We need the deck inside a window cleaning robot. It closes a vacuum chamber (2,800 Pa, about 12 N) and two greased gear trains, and carries the equipment above. Heights are from the glass, x and y from the centre; drives repeat turned 180°.

- Chassis: gear walls end at z 25.3, the chamber's foam-sealed wall at 23.9. Bosses, 5.8 across with 2.3 pilots, end at z 29: (110, -5), (80, 35), their opposites, and radius 46 at 40, 115, 220 and 295°.
- Gears: 55.3 across at (75, 0), up to z 37, and 27.5 across at (94.2, -26.4), up to z 37.5. Gear frame: x 80 to 116, y -58 to -22, up to z 39.6, or 45.8 at the motor's face.
- Motor: 27.7 across, axis y -42.1, z 34.5, x 37 to 80 with terminals; needs cooling air free of grease.
- Fan: 26 eye at z 28, housing 77.4 across, both central. The housing's ears, 2.1 thick, share the four screws at radius 46.
- Main board, z 42.5: (-49.5, 20), (-49.5, -38.5), (-112, 14), (-103, -34).
- Spray board, z 35.4: (10, 46.4), (48, 46.4).
- Tank, z 39.5: (109, 16), (41.5, 39).
- Battery, 57 x 29 x 29, its length along x: middle at (56, -8.5), on 1 mm tape at z 39.5.
- Supply leads, a pair of 1.8 mm: gripped at (102, -20), z 44.5.
- Pressure tube, 2.5 bore: (-42, 13).

100,000 a year.

One ABS moulding does the work of a lid, two gear covers and a set of brackets. Everything on it opens along z, so a two-plate mould is enough.

Deck, drums and hoods are 1.5 mm thick. The deck's underside lies at z 25.3, on the gear walls. Hollow cups drop over the chassis bosses and rest on their tops, which fixes the height and so the squeeze on the chamber's foam.

Drums and round-topped hoods follow the gears and motors closely. The motor hood has a radius of 14.3 mm round a 13.85 mm can. A window in its top lets in the fan's exhaust, which hasn't passed the grease. A shallow rib over the can narrows the gap toward the gears from 0.45 mm to 0.3; it hinders the air but doesn't seal, and beside the can the gap stays wider.

A lip, 24.4 mm across at its foot and 24.2 mm at its tip, reaches into the fan's 26 mm eye. The gap of about 0.9 mm a side limits the air that leaks back without touching the rotor. A low ring centres the fan housing. Boards and tank stand on 5.8 mm posts with 2.3 mm pilots, and a 3.2 mm nipple takes the pressure tube.

The model, in FreeCAD:

```python
"""Inner cover."""

import math
import FreeCAD as App
import Part
from FreeCAD import Vector

WHEEL_X = 75  # each wheel's axis from the middle; the front is -x
DRAFT = 1  # degrees
PILOT_D, BOSS_D, CLEAR_D = 2.3, 5.8, 3.3  # for ISO 7049 tapping screws 2.9
RIB, WALL = 1.2, 1.5
DECK_Z = 25.3  # underside of the inner cover
DECK_TOP = DECK_Z + WALL
DECK_LONG, DECK_WIDE, DECK_ROUND = 232, 99, 30
CUP_Z, CUP_D = 29, 9.2  # the cover's cups sit on the chassis's bosses
CUP_TOP = CUP_Z + WALL
CASE_TOP = 39.5  # top of the gear cases and of the fan housing
BARB, BARB_D, BARB_TOP = (-42, 13), 3.2, 33  # to the pressure sensor
SPUR_MODULE = 1
PINION_TEETH = 11
GEAR_TEETH = 54
SWELL = 0.1  # added to the spur gears' centres, for the nylon in damp air
WORM_MODULE, WORM_TEETH, WORM_PITCH_D = 0.8, 32, 5.6
LEAD_ANGLE = math.degrees(math.asin(WORM_MODULE / WORM_PITCH_D))
LEAD = math.pi * WORM_MODULE / math.cos(math.radians(LEAD_ANGLE))
WORM_LONG = 20.5
WORM_GAP = 2.5
SPUR_CENTRES = SPUR_MODULE * (PINION_TEETH + GEAR_TEETH) / 2 + SWELL
WORM_CENTRES = (WORM_PITCH_D + WORM_TEETH * LEAD / math.pi) / 2
PIN_ANGLE = -54  # of the worm wheel, seen from the output shaft
PIN = (WHEEL_X + SPUR_CENTRES * math.cos(math.radians(PIN_ANGLE)), SPUR_CENTRES * math.sin(math.radians(PIN_ANGLE)))
PIN_LONG = 22
PIN_Z = 17.6
PIN_BOSS_D = 8.6
MOTOR_X, MOTOR_Y, MOTOR_Z = PIN[0] - 14.5, PIN[1] - WORM_CENTRES, 34.5  # middle of the motor's face
MOTOR_D = 27.7
MOTOR_ROOM = 0.3
BAFFLE_X, COOLING_WIDE = MOTOR_X - 19.5, 16  # a shallow rib over the can hinders the cooling air on its way to the gears
SUPPLY_FORKS, SUPPLY_FORK_GAP, SUPPLY_FORK_TOP = [(0, -31), (102, -20)], 3.5, 46.5  # on fan housing and inner cover
CASE_R, WORM_CASE_R, TUNNEL_R, HUMP_R = 28.3, 14.5, 7.4, 14.3  # inside
WORM_BUSH = (3, 6, 4, 9, 1.5)
END_PLAY = 0.3
FRAME_WALL = 2.4
FRAME_TOP = PIN_Z + PIN_LONG
FRAME_ROOM = 0.6
FRAME_FRONT = MOTOR_Y + 6.7
FRAME_WINDOW = MOTOR_Y + 3.5
FRAME_END = MOTOR_X + WORM_GAP + WORM_LONG + END_PLAY + WORM_BUSH[4]  # the face that the worm's bush seats on
FRAME_SCREWS, FRAME_EAR_D, FRAME_EAR_Z = [(92, -54.4), (112, -34)], 7, 27.5
HUMP_X, HUMP_END, TUNNEL_X = 34, MOTOR_X + 5.3, FRAME_END + FRAME_WALL + 1.3
DRIVE_SCREWS = [(110, -5), (80, 35)]
HOUSING_R = 37
HOUSING_WALL = 1.7
EAR_R = 46
EAR_ANGLES = (40, 115, 220, 295)
FAN_SCREWS = [(EAR_R * math.cos(math.radians(a)), EAR_R * math.sin(math.radians(a))) for a in EAR_ANGLES]
COVER_SCREWS = DRIVE_SCREWS + [(-x, -y) for x, y in DRIVE_SCREWS]
INLET_R = 11
SHROUD_Z = 28
TANK_SCREWS = [(109, 16), (41.5, 39)]
MAIN_Z = 42.5
MAIN_SCREWS = [(-49.5, 20), (-49.5, -38.5), (-112, 14), (-103, -34)]
SPRAY_Z = 35.4
SPRAY_SCREWS = [(10, 46.4), (48, 46.4)]
BATTERY_X, BATTERY_Y, BATTERY_LONG, BATTERY_SIDE = 56, -8.5, 57, 29  # four 14500 cells, and their protection board at one end
TAPE_X = 66
BOTH_ENDS = [180, 0]  # front, rear


def lean(high, draft=DRAFT):
    return abs(high) * math.tan(math.radians(draft))


def turn(shape, angle):
    """A copy, turned about the z axis."""
    return shape.rotated(Vector(0, 0, 0), Vector(0, 0, 1), angle)


def at_places(shape, places):
    return [shape.translated(Vector(x, y, 0)) for x, y in places]


def turned(outline):
    """An outline of (radius, z), revolved."""
    points = [Vector(r, 0, z) for r, z in outline]
    face = Part.Face(Part.makePolygon(points + points[:1]))
    return face.revolve(Vector(0, 0, 0), Vector(0, 0, 1), 360)


def peg(d, z0, z1, draft=DRAFT):
    """A round post, d across at z0, that widens toward z1; with a negative draft, the pin that cores a hole."""
    r0, r1 = d / 2, d / 2 + lean(z1 - z0, draft)
    if z1 < z0:
        return Part.makeCone(r1, r0, z0 - z1, Vector(0, 0, z1))
    return Part.makeCone(r0, r1, z1 - z0, Vector(0, 0, z0))


def rounded_plan(corners, radius):
    """A closed outline through the corners, each rounded."""
    arcs = []
    for i, corner in enumerate(corners):
        back = (corners[i - 1] - corner).normalize()
        ahead = (corners[(i + 1) % len(corners)] - corner).normalize()
        half = back.getAngle(ahead) / 2
        reach = radius / math.tan(half)
        middle = (back + ahead).normalize() * (radius / math.sin(half) - radius)
        arcs.append((corner + back * reach, corner + middle, corner + ahead * reach))
    edges = []
    for i, arc in enumerate(arcs):
        edges.append(Part.Arc(*arc).toShape())
        edges.append(Part.LineSegment(arc[2], arcs[(i + 1) % len(arcs)][0]).toShape())
    return Part.Wire(edges)


def rectangle(long, wide, z):
    x, y = long / 2, wide / 2
    return [Vector(-x, -y, z), Vector(x, -y, z), Vector(x, y, z), Vector(-x, y, z)]


def slab(long, wide, z0, z1, draft=DRAFT, corner=0.0):
    """A block, long x wide at z0, that widens toward z1."""
    wires = []
    for z, grow in ((z0, 0), (z1, lean(z1 - z0, draft))):
        points = rectangle(long + 2 * grow, wide + 2 * grow, z)
        if corner:
            wires.append(rounded_plan(points, corner + grow))
        else:
            wires.append(Part.makePolygon(points + points[:1]))
    return Part.makeLoft(wires, True, True)


def arch(radius, x0, x1, foot, draft=DRAFT):
    """A round-topped hood about the x axis whose legs and ends spread down to z = foot; upside down if foot is above."""
    way = math.copysign(1, -foot)
    shoulder = (radius * math.cos(math.radians(draft)), way * radius * math.sin(math.radians(draft)))
    wide = shoulder[0] + lean(foot - shoulder[1], draft)
    x = x0 - 2
    right, left = Vector(x, shoulder[0], shoulder[1]), Vector(x, -shoulder[0], shoulder[1])
    top = Part.Arc(right, Vector(x, 0, way * radius), left).toShape()
    legs = Part.makePolygon([left, Vector(x, -wide, foot), Vector(x, wide, foot), right])
    hood = Part.Face(Part.Wire([top] + legs.Edges)).extrude(Vector(x1 - x0 + 4, 0, 0))
    ends = slab(x1 - x0, 4 * radius, way * (radius + 1), foot - way, draft)
    return hood.common(ends.translated(Vector((x0 + x1) / 2, 0, 0)))


def gear_case(grow, foot, top, draft=DRAFT):
    """The drums round the output gear and the worm wheel, larger by grow than their room."""
    # each drum's seam lies inside the other drum
    wheel = turn(peg(2 * (CASE_R + grow), top, foot, draft), PIN_ANGLE)
    worm = turn(peg(2 * (WORM_CASE_R + grow), top, foot, draft), PIN_ANGLE + 180)
    wheel = wheel.translated(Vector(WHEEL_X, 0, 0))
    worm = worm.translated(Vector(PIN[0], PIN[1], 0))
    return wheel.fuse(worm).removeSplitter()


def motor_hump(grow, foot):
    hump = arch(HUMP_R + grow, HUMP_X - grow, HUMP_END + grow, foot - MOTOR_Z)
    tunnel = arch(TUNNEL_R + grow, MOTOR_X, TUNNEL_X + grow, foot - MOTOR_Z)
    return hump.fuse(tunnel).translated(Vector(0, MOTOR_Y, MOTOR_Z))


def prism(plan, grow, z0, z1, draft=DRAFT):
    """A flat outline of lines and arcs, larger by grow, raised from z0 to z1, toward which it widens."""
    wires = []
    for z, more in ((z0, grow), (z1, grow + lean(z1 - z0, draft))):
        wires.append(Part.Face(plan).makeOffset2D(more).Wires[0].translated(Vector(0, 0, z)))
    return Part.makeLoft(wires, True, True)


def lug_plan(back, wall):
    """Floor or roof of the gear frame, reaching by wall into its end walls: from y = back out to the lug round the gear pin."""
    x0, x1 = MOTOR_X + FRAME_WALL - wall, FRAME_END + wall
    ends = []
    for angle in (48, 90, 130):
        a = math.radians(angle)
        ends.append(Vector(PIN[0] + PIN_BOSS_D / 2 * math.cos(a), PIN[1] + PIN_BOSS_D / 2 * math.sin(a), 0))
    tip = Part.Arc(*ends).toShape()
    sides = Part.makePolygon([
        ends[2],
        Vector(x0, FRAME_FRONT, 0),
        Vector(x0, back, 0),
        Vector(x1, back, 0),
        Vector(x1, FRAME_FRONT, 0),
        ends[0],
    ])
    return Part.Wire([tip] + sides.Edges)


def ear_plans():
    """The gear frame's two ears: one behind the worm, one beyond its end."""
    plans = []
    r = FRAME_EAR_D / 2
    for at, middle in zip(FRAME_SCREWS, ((0, 2), (-2.5, 0))):
        a = Vector(at[0], at[1], 0)
        b = a + Vector(2 * middle[0], 2 * middle[1], 0)
        along = (b - a).normalize() * r
        side = Vector(-along.y, along.x, 0)
        plans.append(Part.Wire([
            Part.Arc(a + side, a - along, a - side).toShape(),
            Part.LineSegment(a - side, b - side).toShape(),
            Part.Arc(b - side, b + along, b + side).toShape(),
            Part.LineSegment(b + side, a + side).toShape(),
        ]))
    return plans


def cover_forms(grow, foot):
    """All that stands hollow on the inner cover: gear cases, motor humps, hoods over the gear frames, and the cups over the screw bosses."""
    case = gear_case(grow, foot, CASE_TOP - WALL + grow)
    top = max(case.Faces, key=lambda f: f.CenterOfMass.z)
    case = case.makeFillet(0.4 + grow, top.OuterWire.Edges)
    forms = case.fuse(motor_hump(grow, foot))
    forms = forms.fuse(prism(lug_plan(FRAME_WINDOW - 1, FRAME_WALL), FRAME_ROOM + grow, FRAME_TOP + 0.4 + grow, foot))
    for plan in ear_plans():
        forms = forms.fuse(prism(plan, FRAME_ROOM + grow, FRAME_EAR_Z + FRAME_WALL + 2.9 + grow, foot))
    cups = at_places(peg(CUP_D - 2 * (WALL - grow), CUP_Z + grow, foot), COVER_SCREWS + FAN_SCREWS)
    return [forms, turn(forms, 180)] + cups


def wall_gaps():
    """Where gear case and hump run into each other, no wall stands between them."""
    gap = slab(21, 6, CASE_TOP - WALL, DECK_Z - 1).translated(Vector(WHEEL_X - 1, -CASE_R, 0))
    return [turn(gap, end) for end in BOTH_ENDS]


def cooling_window():
    """The opening in the rear hump, behind the baffle, through which the fan's exhaust cools the motor."""
    window = slab(BAFFLE_X - HUMP_X - 5, COOLING_WIDE, MOTOR_Z + 9, MOTOR_Z + HUMP_R + 3, corner=2)
    return window.translated(Vector((HUMP_X + BAFFLE_X) / 2, MOTOR_Y, 0))


def supply_fork(at):
    """Two prongs on the gear case or the fan housing, which grip the supply's pair of leads."""
    prong = slab(3, RIB, SUPPLY_FORK_TOP, CASE_TOP - 0.5, 0.5)
    return at_places(prong, [(at[0], at[1] + side * (SUPPLY_FORK_GAP + RIB) / 2) for side in (-1, 1)])


def make_cover():
    """Closes the vacuum chamber and both gear trains, and carries fan, boards, battery and tank."""
    baffle = slab(RIB, 2 * HUMP_R + 3, MOTOR_Z + 5, MOTOR_Z + 20, 0.5).translated(Vector(BAFFLE_X, MOTOR_Y, 0))
    baffle = baffle.common(motor_hump(0.5, DECK_Z))
    baffle = baffle.cut(Part.makeCylinder(MOTOR_D / 2 + MOTOR_ROOM, MOTOR_X - HUMP_X, Vector(HUMP_X, MOTOR_Y, MOTOR_Z), Vector(1, 0, 0)))

    deck = Part.Face(rounded_plan(rectangle(DECK_LONG, DECK_WIDE, DECK_Z), DECK_ROUND)).extrude(Vector(0, 0, WALL))
    corners = [(29, -40), (29, -60.6), (96, -60.6), (111.5, -51.5), (119, -39), (119, -31), (108, -20)]
    side = Part.Face(rounded_plan([Vector(x, y, DECK_Z) for x, y in corners], 4)).extrude(Vector(0, 0, WALL))
    cover = deck.multiFuse([turn(side, end) for end in BOTH_ENDS]).removeSplitter()

    cover = cover.multiFuse(cover_forms(WALL, DECK_Z + 0.5))
    for form in cover_forms(0, DECK_Z - 1) + wall_gaps():
        cover = cover.cut(form)
    cover = cover.multiFuse([turn(baffle, end) for end in BOTH_ENDS])
    cover = cover.cut([turn(cooling_window(), end) for end in BOTH_ENDS])
    cover = cover.multiFuse(supply_fork(SUPPLY_FORKS[1]))
    cover = cover.fuse(turned([(INLET_R, DECK_TOP), (INLET_R + RIB, DECK_TOP), (INLET_R + RIB - 0.1, SHROUD_Z + 1), (INLET_R, SHROUD_Z + 1)]))  # lip that reaches into the impeller's eye
    cover = cover.cut(peg(2 * INLET_R, SHROUD_Z + 2, DECK_Z - 1))
    spigot = HOUSING_R + HOUSING_WALL + 0.2
    cover = cover.fuse(turned([(spigot, DECK_TOP), (spigot + RIB, DECK_TOP), (spigot + RIB - 0.1, DECK_TOP + 1.2), (spigot + 0.2, DECK_TOP + 1.2)]))  # centres the fan housing
    for places, top in ((MAIN_SCREWS, MAIN_Z), (SPRAY_SCREWS, SPRAY_Z), (TANK_SCREWS, CASE_TOP)):
        cover = cover.multiFuse(at_places(peg(BOSS_D, top, DECK_TOP, 0.5), places))
        cover = cover.cut(at_places(peg(PILOT_D, top, DECK_TOP, -0.5), places))
    cover = cover.cut(at_places(peg(CLEAR_D, CUP_TOP + 1, CUP_Z - 1), COVER_SCREWS + FAN_SCREWS))
    barb = Vector(BARB[0], BARB[1], 0)
    cover = cover.fuse(peg(BARB_D, BARB_TOP, DECK_TOP).translated(barb))
    cover = cover.cut(peg(1.2, BARB_TOP, DECK_Z - 1, 0.5).translated(barb))
    # the battery's pocket
    end_stop = slab(RIB, 16, CASE_TOP + 8, CASE_TOP - 0.5).translated(Vector(BATTERY_X + BATTERY_LONG / 2 + 1.6, BATTERY_Y, 0))
    side_stop = slab(16, RIB, CASE_TOP + 8, CASE_TOP - 0.5).translated(Vector(TAPE_X + 4, BATTERY_Y - BATTERY_SIDE / 2 - 1.3, 0))
    return cover.multiFuse([end_stop, side_stop]).removeSplitter()


result = make_cover()
Part.show(result)
```
